Our measuring machine checks its probe on a reference sphere that stands on a granite table. The sphere's post is 36 mm in diameter and has an M8 stud, 34 mm long, below it. The stud screws into a threaded insert, 18 mm across and 20 mm deep, bonded flush into the stone.

I need the foot that goes between post and table. It should make the post stand firmly on the granite, not on the insert alone. The sphere's centre ends up 114 mm above the foot. At least 10 mm of stud must engage.

If the probe is driven into the sphere by mistake, it can push sideways with 98 N. Customers see and handle this piece, and it must not rust. One per machine, 60 a year.

The foot works by width. It is 54 mm across, so it reaches over granite all round the 18 mm insert. A plain flat seat would also lie on the insert. The stud would pull the insert up against the foot, little of the clamping would reach the stone, and on an insert that stands slightly proud the foot would rock. So the seat has a recess 22 mm across and 0.5 mm deep round the bore, cut as the seat is faced, and bears on granite only. The insert's bond then takes the stud's whole pull, which is the force to which the post is tightened. That must be more than the 620 N found below; a hard turn by hand on the round post, about 5 N m, gives up to 3,000 N. Over π × 18 × 20 = 1,130 mm² this is 2.7 N/mm², which is little for an epoxy. The foot is 22 mm high, which puts the sphere's centre at 136 mm. A 98 N push then tips with 98 × 136 = 13,300 N mm, and the stud has to hold 13,300 / 27 = 490 N. Above the foot, at the post's own 36 mm base, it has to hold 98 × 114 / 18 = 620 N, which decides. An M8 stud gives that easily.

The height also leaves 34 − 22 = 12 mm of stud in the insert, one and a half diameters.

A 6 mm rim rises in a cone to a top 38 mm across, just wider than the post. The bore is 9 mm, clear of the stud, so only the flat faces locate it.

It is turned from 303 stainless, which cuts cleanly and stays bright, then parted off, faced on its seat and polished.

CAD program (CadQuery, mm):

```python
"""Sphere foot."""

import cadquery as cq

SPHERE_FOOT_D = 54
SPHERE_FOOT_H = 22
SPHERE_FOOT_RECESS = (22, 0.5)  # diameter and depth; keeps the seat off the insert
SPHERE_POST_D = 36
CLEAR = {3: 3.4, 4: 4.5, 5: 5.5, 6: 6.6, 8: 9}

SPHERE_FOOT_PROFILE = [
    (CLEAR[8] / 2, SPHERE_FOOT_RECESS[1]),
    (SPHERE_FOOT_RECESS[0] / 2, SPHERE_FOOT_RECESS[1]),
    (SPHERE_FOOT_RECESS[0] / 2, 0),
    (SPHERE_FOOT_D / 2, 0),
    (SPHERE_FOOT_D / 2, 6),
    (SPHERE_POST_D / 2 + 1, SPHERE_FOOT_H),
    (CLEAR[8] / 2, SPHERE_FOOT_H),
]

result = (
    cq.Workplane("XZ")
    .polyline(SPHERE_FOOT_PROFILE)
    .close()
    .revolve(360, (0, 0, 0), (0, 1, 0))
)
```
